- Upper half of the bracket that hangs a tilting camera under a drone's nose. Datum: middle of the tilt axis; x along the axis, y forward, z up, mm.
- Nose underside: z 12.5. Four soft dampers hang from it at (±19, −9) and (±19, 4). Their necks, 2.4 across, grip a 1.1 plate with its top at z 8.3.
- Camera head: 18 wide; its back sweeps a radius of 9. Trunnions 6 across, borne at x ±9 to ±11.
- A lug on the left trunnion, x −13.4 to −11.2, 2 thick and reaching 5 from the axis, points straight up when the camera looks down. The tilt must end there.
- Servo: x 11.5 to 22.7, y −10.4 to 3.1, z ±3.1.
- Lower half: meets at z 0, with sockets 3.5 across and 0.8 deep at (±14, 6.2) and (0, −12.9), for 1.7 × 5 screws from below.
- Leads rise at (±12.5, −12.9); the servo's plug, right, is 5 × 2.9, and the camera's, left, 5.2 × 3.2 and 1.6 thick.
- Hung mass: 12 g in all. 60,000 a year.

Only 12 g hangs here, so the plate needs little strength; it needs low mass and accurate holes. ABS, injection moulded with a 1.1 mm wall, gives both, and 1.1 mm is what the dampers' necks grip.

In plan it is a U round the camera, 0.4 mm clear of the head on each side and 0.6 mm behind its sweep. The split runs through the tilt axis. Each half then forms half of the trunnion bearings, bored 6.24 mm for 6 mm, and the mould needs no side action.

Three screw bosses reach 0.8 mm below the split into the lower half's sockets, so they line up the bearings before the screws go in. A rib ends at z 3.1 and holds the servo down. Another stands 0.25 mm from the upright lug and would end the tilt about 3° past straight down. The servo itself halts at straight down, and the gap keeps it from straining against the stop. A rib across the bridge behind the camera and one ahead of each front boss tie the bosses to the walls.

The two lead slots, 5.6 × 3.4 mm, pass both plugs, the camera's edge first.

The part in CadQuery (millimetres):

```python
"""Bracket top."""

import math
import cadquery as cq

WALL = 1.1
RIB = 1.0
DRAFT = 1.0
BOSS_D = 3.4
PILOT_D = 1.4
PILOT_DEPTH = 4.8
TRUNNION_D = 6
SPIGOT = 0.8
LUG_X, LUG_T, STOP_T = (-13.4, -11.2), 2.0, 1.8
SERVO_X = (11.5, 22.7)
SERVO_H = 6.2
BRACKET = [(24.2, -16.2, 3), (24.2, 9.5, 4), (9.4, 9.5, 1.5), (9.4, -9.6, 1)]
BRACKET_TOP = 8.3
BRACKET_SCREWS = [(14, 6.2), (-14, 6.2), (0, -12.9)]
LEAD_HOLE = (12.5, -12.9)
DAMPERS, DAMPER_NECK, LEAD_SLOT = [(19, -9), (19, 4)], 2.4, (5.6, 3.4)  # the slot passes the servo's plug


def slope(degrees):
    return math.tan(math.radians(degrees))


def both(half):
    """A whole outline from its right half."""
    return [*half, *((-x, y, r) for x, y, r in reversed(half) if x)]


def pair(*points):
    """Points and their mirror images."""
    return [(side * p[0], *p[1:]) for p in points for side in (1, -1)]


def outline(corners, inset=0.0, z=0.0):
    """The wire through anticlockwise corners, with their radii, moved inward by inset."""
    points = [cq.Vector(x, y, 0) for x, y, _ in corners]
    path = cq.Workplane("XY", origin=(0, 0, z))
    for k, (p, (_, _, radius)) in enumerate(zip(points, corners)):
        a, b = (p - points[k - 1]).normalized(), (points[(k + 1) % len(points)] - p).normalized()
        turn = math.atan2(a.cross(b).z, a.dot(b))
        p = p + cq.Vector(-a.y - b.y, a.x + b.x, 0) * (inset / (1 + a.dot(b)))
        r = max(radius - inset * math.copysign(1, turn), 0.2)
        reach = r * math.tan(abs(turn) / 2)
        start, end = p - a * reach, p + b * reach
        middle = p + (b - a).normalized() * (r / math.cos(turn / 2) - r)
        path = path.lineTo(start.x, start.y) if k else path.moveTo(start.x, start.y)
        path = path.threePointArc(middle, end)
    return path.close().val()


def stack(corners, levels, ruled=True):
    """A solid through one outline at several (height, inset)."""
    return cq.Solid.makeLoft([outline(corners, inset, z) for z, inset in levels], ruled)


def peg(at, d, z0, z1, draft=DRAFT):
    """A round boss or hole, d across at z0 and narrowing toward z1."""
    height = z1 - z0
    return cq.Solid.makeCone(d / 2, d / 2 - height * slope(draft), height, cq.Vector(*at, z0), cq.Vector(0, 0, 1))


def rib(x0, x1, y0, y1, tip, root):
    """A rib that has the given sizes at its tip and widens toward its root."""
    width, length, height = x1 - x0, y1 - y0, root - tip
    growth = 2 * height * slope(0.6)
    return (
        cq.Workplane("XY", origin=((x0 + x1) / 2, (y0 + y1) / 2, tip))
        .rect(width, length)
        .workplane(offset=height)
        .rect(width + growth, length + growth)
        .loft(ruled=True)
    )


def bracket_form(wall, end):
    return stack(both(BRACKET), [(-wall, wall), (end - (1 + 0.4 * wall), wall + 0.15), (end - wall, 0.75 * wall + 0.6)])


root = BRACKET_TOP - WALL / 2
half = cq.Workplane(obj=bracket_form(0, BRACKET_TOP)).cut(bracket_form(WALL, BRACKET_TOP))
for x in (9, -11):
    half = half.cut(cq.Workplane("YZ", origin=(x, 0, 0)).circle(TRUNNION_D / 2 + 0.12).extrude(2))

half = half.union(rib(-0.6, 0.6, BRACKET[0][1] + 0.7, BRACKET[-1][1] - 0.7, 0, root - 0.3))
for x, y in BRACKET_SCREWS[:2]:
    half = half.union(rib(x - 1, x + 1, y + 1, BRACKET[1][1] - 0.7, 0, root - 0.3))

# screw bosses with their pilot holes open at the tip
for at in BRACKET_SCREWS:
    half = half.union(peg(at, BOSS_D, -SPIGOT, root, -DRAFT))
for at in BRACKET_SCREWS:
    half = half.cut(peg(at, PILOT_D, -SPIGOT, -SPIGOT + PILOT_DEPTH))

half = half.union(rib(SERVO_X[0] + 1, SERVO_X[1] - 1, -3, -3 + RIB, SERVO_H / 2, root))  # holds the servo down
half = half.union(
    rib(LUG_X[0], -10, LUG_T / 2 + 0.25, LUG_T / 2 + 0.25 + STOP_T, TRUNNION_D / 2 + 0.4, root - 0.3)
)  # stop, camera down

top = cq.Workplane("XY", origin=(0, 0, BRACKET_TOP))
necks = top.pushPoints(pair(*DAMPERS)).circle(DAMPER_NECK / 2).extrude(-1.2 * WALL)
half = half.cut(necks)
for at in pair(LEAD_HOLE):
    slot = (
        cq.Workplane("XY", origin=(*at, BRACKET_TOP))
        .rect(*LEAD_SLOT)
        .extrude(-1.2 * WALL)
        .edges("|Z")
        .fillet(0.5)
    )
    half = half.cut(slot)

result = half
```
